- Carries a robotic thumb's swing: its pivots, worm drive and motor. Datum: swing axis; x toward the thumb, y forward along the axis, z up, mm.
- Thumb carrier with its worm wheel fills y=13.05 to 33 and swings 150°, its arm from above the axis round by +x to below it. It turns on two 3 mm pins, 8 long, bored 1.2 for the tendon, entering from both ends, which must be renewable.
- Worm: axis along x at y=16, z=14.7; x=-8.5 to 4.2, 9.8 mm across. Two bushes, 5 mm outside, 2.5 long, with 0.5 flanges against its ends.
- Gearmotor on the worm's axis from -x, nose M5.5 × 0.5, 2.7 long.
- Tendon pulley, 10 × 2.2 mm, centred (-4.5,4.2,0), turning the tendon from -x onto the axis.
- Palm frame: 2 mm dowel at (-7.2,6.7), face z=-4; M3 screws at (-12.1,42), (-12.1,48.5), face z=9.5.
- A motor below reaches z=9 on the way to those screws.
- Loads: 0.4 N m of swing, 70 N in the tendon.
- 30 yearly.

Worm and wheel mesh properly only if their axes stay 14.7 mm apart and square. So I bore the pivots and the worm's seats in one piece, milled from 7075-T6. One reamer pass from the front makes both 3 mm pivot seats.

The rear lug is 3.5 mm thick and grows up into two lugs for the worm. The gap between them is 13.8 mm: the worm, two bush flanges and 0.05 mm of play at each end. The gearmotor screws into the thicker lug, on the same axis.

From there a spine of 6.15 × 5 mm runs forward above the motor below, its underside at z = 9.5. It carries the front lug and takes the two M3 screws.

A deck at the rear holds the tendon pulley in a pocket 0.25 mm clear of its rim; the 0.7 mm tendon can't slip past where the pocket has its wall. The pocket's floor also takes the dowel.

The way milled for the rear pivot takes that wall off at x > -1.6, over the last 57° of the tendon's 86° on the pulley, and with nothing in its place a slack tendon can jump the rim there. The wall can't stay in this piece: its inner face reaches x = 0.75, and the pivot, coming in from behind, takes up the room out to x = 1.5. So I ask for a separate brass keeper for that arc, from the designer who draws it: a wall 0.9 mm thick, 5.25 mm in inside radius, from the ledge at z = -1.6 up to 1.5, with a 0.4 mm foot under the pulley. The foot butts against the way's edges at x = -1.6 and y = 8.5, its corner there rounded to 2.2 mm, and so sets the wall 0.25 mm from the rim. The keeper is glued in after the rear pivot and before the pulley.

An M2 set screw from below holds each pivot, so a worn one can be drawn out, the rear one only after the tendon, which runs through it, the tendon pulley and the keeper.

The part in build123d (millimetres):

```python
"""Swing housing. Both pivots and the worm are bored in this one piece. Its spine passes over the thumb's bending motor."""

import math
from collections import namedtuple
from build123d import *

X, Y, Z = Vector(1, 0, 0), Vector(0, 1, 0), Vector(0, 0, 1)
TIP_PITCH_R = 4.5
PIN_D = 3
PIN_PLAY = 0.05
BUSH_FLANGE_T = 0.5
PULLEY_W = 2.2
PULLEY_RIM = 0.5
KEEPER_GAP = 0.25
MODULE = 0.5
WHEEL_TEETH = 36
PINION_TEETH = 30
MOTOR_Z = 12
LOCK_Z = MOTOR_Z + MODULE * (WHEEL_TEETH + PINION_TEETH) / 2
CAPSTAN_PITCH_R = 6.5
TENDON_Z = LOCK_Z - CAPSTAN_PITCH_R
IDLER_Z = TENDON_Z - PULLEY_W / 2 - 0.05
KEEPER_T = 0.9
SWING_YAW = 4
REAR_LUG_Y = (9.5, 13)
FRONT_LUG_Y = (33.1, 37)
LUG_R = 3.5
CARRIER_Y = (16.5, 32.5)
WORM_MODULE, WORM_TEETH, WORM_WHEEL_W, WORM_WHEEL_WEB, WORM_PITCH_R, WORM_X = 0.7, 30, 5, 3, 4.2, (-8.5, 4.2)
WORM_Y = CARRIER_Y[0] - WORM_WHEEL_WEB + WORM_WHEEL_W / 2
WORM_Z = WORM_MODULE * WORM_TEETH / 2 + WORM_PITCH_R
WORM_BUSH_D = 5
WORM_BUSH_L = 2.5
END_PLAY = 0.05
HOUSING_X, HOUSING_Z, DECK_Z, WORM_FLOOR_Z, WORM_LUGS_Z = -10.5, (-4, 18.4), 1.5, 9.3, 11
SPINE_Z, SPINE_END, SPINE_SCREWS_Y, HOUSING_DOWEL = (9.5, 14.5), 52, (42, 48.5), (-7.2, 6.7)
SWING_MOTOR_X = -15.2
SWING_NOSE_D = 5.5
SWING_NOSE_L = 2.7
PITCH = {1.6: 0.35, 2: 0.4, 2.5: 0.45, 3: 0.5, 4: 0.7, 5.5: 0.5}
SLIP = 0.02
LEAD_IN = 0.3
BASE = (Align.CENTER, Align.CENTER, Align.MIN)


def point(place, x, y, z):
    return (place * Pos(x, y, z)).position


def way(place, x, y, z):
    return (point(place, x, y, z) - place.position).normalized()


def seat(at, out):
    return Plane(origin=at, z_dir=out).location


def polar(r, angle):
    return r * math.cos(math.radians(angle)), r * math.sin(math.radians(angle))


THUMB_IDLER = Pos(-TIP_PITCH_R, TIP_PITCH_R * math.tan(math.radians(45 - SWING_YAW / 2)), 0)
Bore = namedtuple("Bore", "at way d depth kind through lead", defaults=("drill", False, 0))


def cut(holes):
    """Cuts these holes in the part that is being built. A blind tapped or reamed hole has its pilot below it."""
    for size in dict.fromkeys(hole[2:] for hole in holes):
        d, depth, kind, through, lead = size
        with Locations(*(seat(hole.at, hole.way) for hole in holes if hole[2:] == size)):
            Cylinder(d / 2, depth, align=BASE, mode=Mode.SUBTRACT)
            if kind == "tap" and not through:
                Cylinder((d - PITCH[d]) / 2, depth + 2 * PITCH[d], align=BASE, mode=Mode.SUBTRACT)
            if kind == "ream" and not through:
                Cylinder(d / 2 - 0.1, depth + 0.6, align=BASE, mode=Mode.SUBTRACT)
            if lead:
                Cone(d / 2 + lead, d / 2, lead, align=BASE, mode=Mode.SUBTRACT)


def outline(points, plane=Plane.XY, radius=0):
    with BuildSketch(plane) as sketch:
        Polygon(*points, align=None)
        if radius:
            fillet(sketch.vertices(), radius)
    return sketch.sketch


def block(xs, ys, zs, mode=Mode.ADD):
    with Locations((min(xs), min(ys), min(zs))):
        Box(*(abs(b - a) for a, b in (xs, ys, zs)), align=Align.MIN, mode=mode)


PIN_R = (PIN_D - PIN_PLAY) / 2
IDLER_SHANK = 2.5
IDLER_FLOOR = IDLER_Z - TENDON_Z


def idler_seat(place, top, bottom):
    """A pocket round the tendon's pulley, and the hole for the pin."""
    down = way(place, 0, 0, -1)
    return [Bore(point(place, 0, 0, top), down, 2 * (TIP_PITCH_R + PULLEY_RIM + KEEPER_GAP), top - IDLER_FLOOR, "flat"),
            Bore(point(place, 0, 0, IDLER_FLOOR), down, IDLER_SHANK, IDLER_FLOOR - bottom, "ream", True)]


WORM_TIP_R = WORM_PITCH_R + WORM_MODULE
WORM_GAP = (WORM_X[0] - BUSH_FLANGE_T - END_PLAY, WORM_X[1] + BUSH_FLANGE_T + END_PLAY)
WORM_LUGS_X, WORM_LUGS_Y = (SWING_MOTOR_X, WORM_GAP[1] + WORM_BUSH_L), (REAR_LUG_Y[0], WORM_Y + 3.6)
SPINE_X = (SWING_MOTOR_X, WORM_GAP[0])
SPINE_SCREWS = [(sum(SPINE_X) / 2, y) for y in SPINE_SCREWS_Y]
HOUSING_HOLES = [*idler_seat(THUMB_IDLER, DECK_Z, HOUSING_Z[0]), *(Bore((*at, SPINE_Z[1]), -Z, 3.2, SPINE_Z[1] - SPINE_Z[0], through=True) for at in SPINE_SCREWS)]
HOUSING_DOWEL_HOLE = Bore((*HOUSING_DOWEL, HOUSING_Z[0]), Z, 2 + SLIP, IDLER_FLOOR - HOUSING_Z[0], "ream", True, LEAD_IN)
PIVOT_WAY = -PIN_D / 2 - 0.1  # the deck is cut away so far behind the rear pivot; the tendon's brass keeper stands on this ledge
PIVOT_SCREWS = [Bore((0, y, -PIN_R - 3), Z, 2, 3.4, "tap", True) for y in (REAR_LUG_Y[1] - 2, sum(FRONT_LUG_Y) / 2)]
PIVOT_SEATS = Bore((0, FRONT_LUG_Y[1], 0), -Y, PIN_D, FRONT_LUG_Y[1] - 6, "ream", True, LEAD_IN)
HOUSING_BORES = [Bore((SWING_MOTOR_X, WORM_Y, WORM_Z), X, WORM_BUSH_D, WORM_LUGS_X[1] - SWING_MOTOR_X, "ream", True),
                 Bore((SWING_MOTOR_X, WORM_Y, WORM_Z), X, SWING_NOSE_D, SWING_NOSE_L + 0.8, "tap"),  # M5.5 x 0.5 of the gearhead's nose
                 Bore(Vector(polar(-10, SWING_YAW)), Vector(polar(1, SWING_YAW)), 1.2, 5.5)]  # the tendon's way in


def rectangle(xs, ys):
    return [(xs[0], ys[0]), (xs[1], ys[0]), (xs[1], ys[1]), (xs[0], ys[1])]


deck_r = TIP_PITCH_R + PULLEY_RIM + KEEPER_GAP + KEEPER_T
with BuildPart() as part:
    with BuildSketch(Plane.XY.offset(HOUSING_Z[0])):
        with Locations(THUMB_IDLER):
            Circle(deck_r)
        Polygon(*rectangle((HOUSING_X, LUG_R), REAR_LUG_Y), align=None)
        make_hull()
    extrude(amount=DECK_Z - HOUSING_Z[0])
    extrude(outline(rectangle((PIVOT_WAY, 10), (-10, REAR_LUG_Y[0] - 1)), Plane.XY.offset(PIVOT_WAY), 2.1), 5, dir=Z, mode=Mode.SUBTRACT)
    block(WORM_LUGS_X, REAR_LUG_Y, (DECK_Z, HOUSING_Z[1]))
    block(WORM_LUGS_X, WORM_LUGS_Y, (WORM_LUGS_Z, HOUSING_Z[1]))
    extrude(outline(rectangle(WORM_GAP, (WORM_Y - WORM_TIP_R - 0.3, SPINE_END)), Plane.XY.offset(WORM_FLOOR_Z), 1.1), 10, dir=Z, mode=Mode.SUBTRACT)
    block(SPINE_X, (REAR_LUG_Y[1], SPINE_END), SPINE_Z)
    with BuildSketch(Plane.XZ.offset(-FRONT_LUG_Y[1])):
        Circle(LUG_R)
        Polygon(*rectangle(SPINE_X, SPINE_Z), align=None)
        make_hull()
    extrude(amount=FRONT_LUG_Y[1] - FRONT_LUG_Y[0], dir=-Y)
    cut([*HOUSING_HOLES, HOUSING_DOWEL_HOLE, PIVOT_SEATS, *PIVOT_SCREWS, *HOUSING_BORES])

result = part.part
```
